This spool steers oil in the pilot stage of a hydraulic valve. We need 3,000 a year.

It slides in a honed iron bore, 12 ±0.003 mm and 46 mm long. From the bore's middle, the supply recess covers ±3.5 mm. Outlets lie at 6.5 to 11.5 mm and tank recesses at 14.5 to 21.5 mm, on both sides.

The spool rests 1.5 mm toward the magnet, feeding the far outlet and draining the near one. Pushed 3 mm, it must swap them. At rest its magnet end meets a push pin 31 mm from the middle.

A loose stop washer, with a 6.7 mm hole and eight 2 mm vent holes round it on an 11.4 mm circle, rides on each end against a shoulder. At rest these shoulders lie 26 mm from the middle at the magnet and 23 mm at the spring. The spring gives 14 to 24 N.

The end chambers have no outlet of their own. Supply reaches 315 bar, filtered to 25 microns.

Close clearance is the only seal here, so the spool is 42CrMo4, turned, hardened to 52 HRC and ground to 11.98 ±0.003 mm. Radial play is then 7 to 13 microns.

The middle land is 7.6 mm long, with a 10.4 mm neck on each side. In mid-stroke every edge overlaps its recess by 0.3 mm. At either end of the stroke the open edges clear by 1.2 mm, or π × 12 × 1.2 = 45 mm², and the shut ones overlap by 1.8 mm. Necks of 7.5 mm leave 69 mm² for the oil, more than the edges do.

A groove 0.5 mm wide sits in the middle of each shut overlap. It evens out the pressure, so that the spool isn't pressed against one side.

A flat on each outer land starts 18 mm from the middle. It stays open to the tank recess through the whole stroke, so the end chambers can breathe. Stubs of 6 mm carry the washers and bring the length to 59 mm.

CAD program (FreeCAD, mm):

```python
"""Pilot spool."""

import math

import FreeCAD as App
import Part
from FreeCAD import Vector

ENDS = (-1, 1)
CHAMFER = 0.5
SPOOL_PLAY = 0.02
PILOT_BORE = 12
PILOT_NECK_D = 7.5
PILOT_NECK_R = 1
PILOT_STUB_D = 6
PILOT_STUB_R = 0.5
PILOT_CENTRE_DEPTH = 2
PILOT_NECKS, PILOT_LAND_END, PILOT_SPOOL_END, PILOT_LEAD_IN = [(3.8, 14.2)], 24.5, 29.5, 0.8
PILOT_GROOVES, PILOT_GROOVE_W, PILOT_GROOVE_DEPTH = [2.9, 15.1], 0.5, 0.3  # in the middle of each sealing overlap
VENT_AT, VENT_R = 18, 4.5
PILOT_SPOOL = (PILOT_BORE - SPOOL_PLAY, PILOT_NECKS, PILOT_LAND_END, PILOT_NECK_D, PILOT_NECK_R, PILOT_STUB_D, PILOT_STUB_R,
               PILOT_SPOOL_END, PILOT_CENTRE_DEPTH, PILOT_GROOVES, PILOT_GROOVE_W, PILOT_GROOVE_DEPTH, PILOT_LEAD_IN)


def block(x, y, z):
    """A box between two values on each axis."""
    return Part.makeBox(abs(x[1] - x[0]), abs(y[1] - y[0]), abs(z[1] - z[0]), Vector(min(x), min(y), min(z)))


def ring(outer_r, inner_r, middle, width):
    """A ring around the Z axis, centred on a height."""
    base = Vector(0, 0, middle - width / 2)
    return Part.makeCylinder(outer_r, width, base).cut(Part.makeCylinder(inner_r, width, base))


def circles(shape, r):
    """The circular edges of one radius."""
    return [e for e in shape.Edges if isinstance(e.Curve, Part.Circle) and abs(e.Curve.Radius - r) < 0.001]


def spool(d, necks, land_end, neck_d, neck_r, stub_d, stub_r, end, centre, grooves, groove_w, groove_depth, lead_in):
    half = [(d / 2, land_end - lead_in), (d / 2 - lead_in / 4, land_end), (stub_d / 2, land_end),
            (stub_d / 2, end - CHAMFER), (stub_d / 2 - CHAMFER, end), (centre * math.tan(math.radians(30)), end), (0, end - centre)]
    outline = half + [(r, -z) for r, z in reversed(half)]
    section = Part.Face(Part.makePolygon([Vector(r, 0, z) for r, z in outline + outline[:1]]))
    piece = section.revolve(Vector(0, 0, 0), Vector(0, 0, 1), 360)
    piece = piece.makeFillet(stub_r, [e for e in circles(piece, stub_d / 2) if abs(abs(e.CenterOfMass.z) - land_end) < 0.01])
    for start, stop in necks:
        for side in ENDS:
            piece = piece.cut(ring(d, neck_d / 2, side * (start + stop) / 2, stop - start))
    piece = piece.makeFillet(neck_r, circles(piece, neck_d / 2))
    for z in grooves:  # balancing grooves
        for side in ENDS:
            piece = piece.cut(ring(d, d / 2 - groove_depth, side * z, groove_w))
    return piece


piece = spool(*PILOT_SPOOL)
for end in ENDS:  # a flat on each outer land vents the end chamber to tank
    piece = piece.cut(block((-PILOT_BORE, PILOT_BORE), (VENT_R, PILOT_BORE), (end * VENT_AT, end * PILOT_SPOOL_END)))

result = piece
Part.show(result)
```
